Join a radio-frequency socket to a variable capacitor inside a matching box. The current is 2.4 A at 13.56 MHz when matched; 150 a year.

Take the capacitor's terminal as datum: a flat lug with an M4 thread, facing up. The socket's pin lies straight behind it at the same height. It is 3 mm thick and cut to a flat, which faces up from 109 to 117 mm behind the thread. The joint there is soldered.

On the way the conductor crosses an earthed wall, 28 to 30 mm from the thread, through a 22 mm hole. It then crosses a current transformer centred 69 mm from the thread, with a 13 mm bore. Both are already fixed when the conductor goes in, from the socket's end, and it must not touch either. Nothing supports it between its ends.

Both ends lie at one height on one line, so a flat strip is enough and needs no bend. I cut it from 1 mm copper and silver it, since the current runs only in the skin and silver keeps that skin conducting and easy to solder.

The eye at the capacitor is 12 across with a 4.5 hole for the M4 screw. That size is limited by the way in: the eye has to be threaded through the transformer's 13 mm bore. Behind it the strip narrows to 6. This leaves more than 3 mm all round in the transformer and about 8 in the wall's hole, and the end does not overhang the slender pin too far.

The strip ends 116 from the thread, so it lies on 7 mm of the pin's flat for soldering. With a screw at one end and solder at the other, it stays straight without a support between.

CAD program (CadQuery, mm):

```python
"""Input strap."""

import cadquery as cq

CLEARANCE = {3: 3.4, 4: 4.5, 5: 5.5, 6: 6.6}
HOOD_YS = (28, 427)
VARICAP_X = 48
VARICAP_Y = 230
LUG_X, LUG_Y = 22, 72
STRAP_W = 12
STRAP_T = 1
RF_IN_X = VARICAP_X + LUG_X
INPUT_STRAP_W, INPUT_STRAP_END = 6, HOOD_YS[1] - 9
LOAD_INPUT = (RF_IN_X, VARICAP_Y + LUG_Y)

strap = (
    cq.Workplane("XY")
    .circle(STRAP_W / 2)
    .extrude(STRAP_T)
    .union(
        cq.Workplane("XY").box(
            INPUT_STRAP_W,
            INPUT_STRAP_END - LOAD_INPUT[1],
            STRAP_T,
            centered=(True, False, False),
        )
    )
    .cut(cq.Workplane("XY").circle(CLEARANCE[4] / 2).extrude(STRAP_T))
)

result = strap
```
